If a blow drives a clamp arm past closed, its hardened crank must land on something that does not dent, because the housing around it is aluminium. Two of these parts serve each of two cranks, one in either housing half.

Measured from the crank's centreline, its pivot and the housing's joint face:
- The closed crank's flank lies 10.5 mm from the centreline. Keep 0.1 mm clear of it, so that the linkage can always close.
- The pocket's back wall lies 17.6 mm from the centreline. The pocket is 26 mm long, centred 28 mm from the pivot, with 3 mm corner radii, and reaches 10.5 mm from the joint.
- The crank's two cheeks touch between 4.6 and 8.4 mm from the joint.
- An M6 x 10 screw comes through the 3.4 mm wall, 28 mm from the pivot and 5.5 mm from the joint.

Yearly need: 1,600.

The gap to the crank is only 0.1 mm, so thickness is the size that matters: 17.6 − 10.6 = 7 mm, ground. The rest can be a plain block milled from flat bar. It is 20 mm long, which is the straight part of the pocket's back wall between its corner radii, and 10 mm high, which covers the whole height of the crank's cheek.

C45 suits because only the face toward the crank needs to be hard. That face is induction hardened to 54 HRC and the thread behind it stays tough. The M6 thread goes right through. The screw enters it by 6.6 mm, so its tip stays 0.4 mm below the struck face.

The part in build123d (millimetres):

```python
"""Stop plate.

The origin is on the screw's axis, in the face that lies against the pocket's back wall.
x runs along the pocket; the crank strikes the hardened face at z = -7.
"""

from build123d import *

LEAD = 0.5
STOP_L = 20
STOP_T = 7
STOP_H = 10
HIGH = (Align.CENTER, Align.CENTER, Align.MAX)


def sink(*steps):
    """Cuts a hole of (diameter, depth) steps at each current place."""
    corners = [(0, 0, 0), *[(d / 2, 0, -depth) for d, depth in steps]]
    if steps[-1][0]:
        corners.append((0, 0, -steps[-1][1]))
    add(Solid.revolve(Face(Wire.make_polygon(corners)), 360, Axis.Z), mode=Mode.SUBTRACT)


def mouth(d, lead=LEAD):
    return (d + 2 * lead, 0), (d, lead)


with BuildPart() as plate:
    Box(STOP_L, STOP_H, STOP_T, align=HIGH)
    sink(*mouth(6), (6, STOP_T))

result = plate.part
```
